Task: a post that holds down the plastic cover of a drone. It stands in the middle of the battery tray, a 3 mm plate with a hole for one M4 x 12 screw from below. Heights are from the tray's top face. The cover's roof lies from 112 to 113.5 mm and carries a rubber grommet with a 6 mm bore, whose lips stand 1.8 mm above and below the roof. A spring clip of 1.6 mm wire, made for pins of 6 to 8 mm, goes through the post and rests on the grommet. Packs stand to both sides, 24 mm apart. Loads are light: wind, rotor wash and a driver's hand. The cover goes on and off several times a day, often in the dark. We need 50 a year.

The post needs a stout body and a thin tip. I turn it from 12 mm bar in 6061, which leaves 6 mm to the pack on either side, and anodise it black.

The body ends at 110.2 mm, just where the grommet's lower lip comes to lie. Its shoulder supports the roof, so a hand pressing on the cover doesn't dent it. From there a 6 mm tip slides through the grommet and ends at 122 mm. A 0.4 mm chamfer helps it find the hole.

The clip's hole follows from the stack: the upper lip ends at 115.3 mm, and half the wire's thickness puts the hole at 116.1 mm. It is 2 mm wide, so the 1.6 mm wire goes in easily. About 5 mm of tip remains above it.

The foot is tapped M4, 11.5 mm deep. The screw enters 9 mm after passing the tray.

The part in CadQuery (millimetres):

```python
"""Cover post."""

import cadquery as cq

ARM_Z = 600
HEIGHT = 754
LEAD_IN = 0.4
TAP_DEPTH = {2.5: 7.5, 3: 8.5, 4: 11.5, 5: 15}
FRAME_H = 38
HALF = FRAME_H / 2
UPPER_T = 2
DECK_Z = ARM_Z + HALF + UPPER_T
GROMMET_LIP = 1.8
COVER_Z, COVER_H, COVER_WALL = ARM_Z + HALF + 0.5, 126, 1.5
COVER_POST_D = 12
COVER_TIP_D = 6
CLIP_D = 1.6
CLIP_HOLE = 2
CLIP_Z = COVER_Z + COVER_H + GROMMET_LIP + CLIP_D / 2
TRAY_T = 3
TRAY_LIFT = 8
TRAY_Z = DECK_Z + TRAY_LIFT

COVER_POST_L = HEIGHT - TRAY_Z - TRAY_T
COVER_POST_SHOULDER = COVER_Z + COVER_H - COVER_WALL - GROMMET_LIP - TRAY_Z - TRAY_T

post = (
    cq.Workplane("XY")
    .circle(COVER_POST_D / 2)
    .extrude(COVER_POST_SHOULDER)
    .union(cq.Workplane("XY").circle(COVER_TIP_D / 2).extrude(COVER_POST_L))
    .faces(">Z")
    .edges()
    .chamfer(LEAD_IN)
)
post = post.cut(cq.Workplane("XY").circle(4 / 2).extrude(TAP_DEPTH[4]))
post = post.cut(
    cq.Workplane("YZ", origin=(0, 0, CLIP_Z - TRAY_Z - TRAY_T))
    .circle(CLIP_HOLE / 2)
    .extrude(COVER_TIP_D, both=True)
)

result = post
```
